Where a patrol robot's camera mast passes through the plastic deck, a large hole remains. This part covers and seals it, yet gives quick access to the bolts below.

- Datum: the mast's axis at the deck's outer face. The mast is a coated tube, 96 mm across. The deck falls 2° toward the rear.
- The hole is 144 mm across.
- Behind the mast, the edge of another round opening lies 79 mm from the axis.
- A sensor looks over the part: stay within 80 mm of the deck.
- For service it slides 400 mm up the mast, and must stay where it is fixed.
- Seal against hose jets, on the mast and on the deck. The deck rises and sinks by a few tenths of a millimetre with temperature.
- Outdoors, -20 to +55 °C; blue.
- 150 a year.

The foot must land on a narrow ring, from 72 mm radius at the hole to 79 mm. I make the collar 152 mm across with a 4 mm wall, which stands on the deck just outside the hole.

Its foot is cut at 2° to match the deck and stops 1.4 mm above it. A 2 mm foam strip fills that gap and stays squeezed as the deck moves. On the mast, a groove holds a 95 × 2.5 mm O-ring, squeezed by a fifth. The bore is 96.8 mm, so only the O-ring drags when the collar slides.

Printed nylon allows the hollow form with its inner sleeve, and needs no mould. The powder runs out of the open foot. Three bosses, one at the back and one 120° to either side of it, each hold a brass insert for an M4 set screw, which grips the mast.

Each boss runs on to 72.5 mm radius, into the wall. If it ended at 71 mm, a slit up to 1 mm wide would let a hose jet from the screw's 6 mm access hole into the hollow, which is open to the deck's hole. The screws sit low, 9.3 mm above the datum, so that the bosses end 0.6 mm inside the rounded shoulder.

A single screw would push the collar 0.4 mm off the mast's axis, which would leave the O-ring only 0.1 mm of squeeze at the back instead of 0.5 mm. Three, turned in evenly, keep it centred. They enter below the O-ring, so their threads are sealed with medium thread lock, renewed whenever the collar has been moved. The inserts are pressed in with epoxy, which closes the way round their knurls.

The top is 28 mm above the deck, and its rounded shoulder sheds water.

The model, in CadQuery:

```python
"""Mast collar. It is pressed onto its foam and held by three set screws, and slides up to bare the mast's bolts.

The origin lies on the mast's axis, 651.7 below the deck's outer face; z points up and x to the rear.
"""

from math import cos, radians, sin, tan
import cadquery as cq


def slope(angle):
    return tan(radians(angle))


def polar(r, angle):
    return r * cos(radians(angle)), r * sin(radians(angle))


def groove(r, root, z, width):
    """Four points of a half section: a groove about z, from the face at r to its root."""
    return (r, z - width / 2), (root, z - width / 2), (root, z + width / 2), (r, z + width / 2)


MAST_X = -114
HOOD_FRONT = (-208, 655)
HOOD_FALL = 2
INSERTS = {3: (4, 4), 4: (5, 8)}
FOOT_GAP = 1.4
COLLAR_D, COLLAR_TOP_Z, COLLAR_SCREW_Z = 152, 680, 661
COLLAR_O_RING = (95, 2.5)
SQUEEZE = 0.2
GROOVE_WIDTH = 1.3
COLLAR_SEAL_Z = 674
MAST_D = 96


def outline(points):
    """A flat face through (x, y) or (x, y, corner radius) points."""
    sketch = cq.Sketch().polygon([p[:2] for p in (*points, points[0])])
    for p in points:
        if len(p) > 2:
            sketch.vertices(cq.selectors.NearestToPointSelector((p[0], p[1], 0))).fillet(p[2]).reset()
    return sketch


def turned(points):
    """A half section of (r, z) points, revolved about z."""
    return cq.Workplane("XZ").placeSketch(outline(points)).revolve(360, (0, 0), (0, 1))


def radial(angle, z=0):
    """A plane through the axis whose z points outward at that angle and whose y points up."""
    return cq.Plane((0, 0, z), (*polar(1, angle + 90), 0), (*polar(1, angle), 0))


def rod(plane, d, z0, z1):
    """A cylinder along the plane's z."""
    return cq.Workplane(plane).workplane(offset=z0).circle(d / 2).extrude(z1 - z0)


def hood_deck(x, y=0):
    return cq.Plane((x, y, HOOD_FRONT[1] - (x - HOOD_FRONT[0]) * slope(HOOD_FALL)), (1, 0, -slope(HOOD_FALL)),
                    (slope(HOOD_FALL), 0, 1))


deck, r = hood_deck(MAST_X), COLLAR_D / 2
screws = [radial(angle, COLLAR_SCREW_Z) for angle in (0, 120, 240)]  # three keep the collar centred on the mast
z, cord, bore = deck.origin.z, COLLAR_O_RING[1], MAST_D / 2 + 0.4
seat = groove(bore, MAST_D / 2 + (1 - SQUEEZE) * cord, COLLAR_SEAL_Z, GROOVE_WIDTH * cord)[::-1]

collar = turned(((r, z - 5), (r, z + 12, 12), (57, COLLAR_TOP_Z, 3), (bore, COLLAR_TOP_Z), *seat, (bore, z + 5), (bore + 1, z + 4),
                 (52, z + 4), (52, COLLAR_TOP_Z - 2.5), (56, COLLAR_TOP_Z - 2.5), (r - 4, z + 10, 8), (r - 4, z - 5)))

# the foot follows the deck's fall
foot = cq.Plane((0, 0, z + FOOT_GAP), deck.xDir, deck.zDir)
collar = collar.cut(cq.Workplane(foot).rect(2 * COLLAR_D, 2 * COLLAR_D).extrude(-20))

for screw in screws:
    collar = collar.union(rod(screw, 10, 50, r - 3.5))  # it ends inside the wall, so that the access hole doesn't open into the hollow
    for d, start in ((4.2, 0), (INSERTS[4][0], MAST_D / 2 + 4), (6, MAST_D / 2 + 4 + INSERTS[4][1])):
        collar = collar.cut(rod(screw, d, start, r + 1))

result = collar
```
